One half of a robot's round drive column has to be closed against touch and dirt, while plugs still reach its sockets and an estimated 100 W of motor heat gets out. The column has end plates of Ø256 and passes through a Ø264 port; 6 mm above its lower end the rim has M2.5 threads at ±32° and ±82° from the cover's middle and, at the middle, a Ø3 pin standing out 2 mm, while at the top a flange has a groove from Ø255.4 to Ø260.6 that opens downward 584 mm above the lower end and is 4.6 deep. The sockets lie behind the cover within 45 mm of its middle line and 29 to 88 mm up, a second cover closes the other half, and once a year this one, of which we need 300 annually, comes off downward with the robot in its port.

Sheet of 5052-H32, 2 mm thick, is laser-cut flat with all its openings, then rolled to Ø256 inside. Outside it measures Ø260, which leaves 2 mm all round in the port. The M2.5 countersunk heads are 1.55 mm high, so they lie flush in this thickness.

The cover is 588 high. Its top edge stands 4 mm up in the flange's groove, which holds it without screws and lets it go downward. Four screws hold the lower edge. A Ø3.2 hole between them hangs on the pin, so the cover does not drop when the last screw is out.

It spans 179°, so that about 2 mm stay open at each seam and the two halves cannot clash.

The window is 108 mm along the arc and 82 high, from 24 to 106 mm up, with 7 mm to spare beside the widest socket. Twelve slots of 5 x 50 near the bottom let cool air in, and twelve near the top let warm air out.

The part in build123d (millimetres):

```python
"""Socket cover."""

import math
from build123d import *

CLEAR = {2.5: 2.9, 3: 3.4, 4: 4.5, 5: 5.5, 6: 6.6, 8: 9}
UP = (0, 0, 1)
BELOW = (Align.CENTER, Align.CENTER, Align.MAX)


def polar(radius, angle, x=0, y=0):
    return x + radius * math.cos(math.radians(angle)), y + radius * math.sin(math.radians(angle))


TOP_Z = 719
TOP_T = 12
DECK_Z = TOP_Z + TOP_T
SEAT_FLOOR = 6
ADAPTER_T = 13
ADAPTER_Z = DECK_Z + SEAT_FLOOR
FLANGE_Z = ADAPTER_Z + ADAPTER_T
SPIGOT_H = 6
COLUMN_D = 256
COLUMN_L = 590
END_T = 12
COVER_T = 2
COLUMN_Z, COLUMN_TOP = FLANGE_Z - COLUMN_L, FLANGE_Z - SPIGOT_H
COVER_ANGLES, COVER_GAP = (-82, -32, 32, 82), 1  # the screws lie flush, as the column passes through the port
REST_HOLE = 3.2
COVER_TUCK = 4
COVER_H, COVER_WINDOW = COLUMN_TOP - COLUMN_Z + COVER_TUCK, (108, 82, 65, 6)  # window: along the arc, high, its middle, corners
VENT_W, VENT_L, VENT_ANGLES, VENT_LEVELS = 5, 50, [side * angle for side in (1, -1) for angle in range(40, 71, 6)], (65, 520)  # the motors' heat leaves by these slots


def spot(x, y, z, out=UP):
    """A place on a face, its Z axis pointing out of the metal."""
    return Location(Plane((x, y, z), z_dir=out))


def drill(at, diameter, depth):
    with Locations(*at):
        Cylinder(diameter / 2, depth, align=BELOW, mode=Mode.SUBTRACT)


def countersink(at, size, depth, head=2.24):
    drill(at, CLEAR[size], depth)
    with Locations(*at):
        Cone(size / 2, head * size / 2, (head - 1) * size / 2, align=BELOW, mode=Mode.SUBTRACT)


def profile(*points):
    """Half the section of a turned piece, from diameters and heights; a third number chamfers that corner."""
    tips, line = [Vector(d / 2, 0, z) for d, z, *_ in points], []
    for point, before, tip, after in zip(points, tips[-1:] + tips, tips, tips[1:] + tips):
        line += [tip + (other - tip).normalized() * point[2] for other in (before, after)] if point[2:] else [tip]
    return Face(Wire.make_polygon(line))


def tube(bore, outside, low, high):
    return profile((bore, low), (outside, low), (outside, high), (bore, high))


def rim_spots(radius, turns=(0, 180), angles=COVER_ANGLES):
    return [spot(*polar(radius, turn + angle), END_T / 2, (*polar(1, turn + angle), 0)) for turn in turns for angle in angles]


def make_column_cover():
    with BuildPart() as part:
        revolve(tube(COLUMN_D, COLUMN_D + 2 * COVER_T, 0, COVER_H).rotate(Axis.Z, COVER_GAP / 2 - 90), revolution_arc=180 - COVER_GAP)
        countersink(rim_spots(COLUMN_D / 2 + COVER_T, [0]), 2.5, 2 * COVER_T)
        drill(rim_spots(COLUMN_D / 2 + COVER_T, [0], [0]), REST_HOLE, 2 * COVER_T)
        with BuildSketch(*[Plane.YZ.rotated((0, 0, angle)).offset(COLUMN_D / 2) for angle in VENT_ANGLES]):
            with Locations(*[(0, z) for z in VENT_LEVELS]):
                SlotOverall(VENT_L, VENT_W, rotation=90)
        extrude(amount=2 * COVER_T, both=True, mode=Mode.SUBTRACT)
    return part.part


wide, high, middle, corner = COVER_WINDOW
arc, shell = math.degrees(2 * wide / (COLUMN_D + COVER_T)), make_column_cover()
with BuildPart() as window:
    revolve(tube(COLUMN_D - 2, COLUMN_D + 2 * COVER_T + 2, middle - high / 2, middle + high / 2).rotate(Axis.Z, -arc / 2), revolution_arc=arc)
    fillet(window.edges().sort_by(SortBy.LENGTH)[:4], corner)
with BuildPart() as part:
    add(shell)
    add(window.part, mode=Mode.SUBTRACT)

result = part.part
```
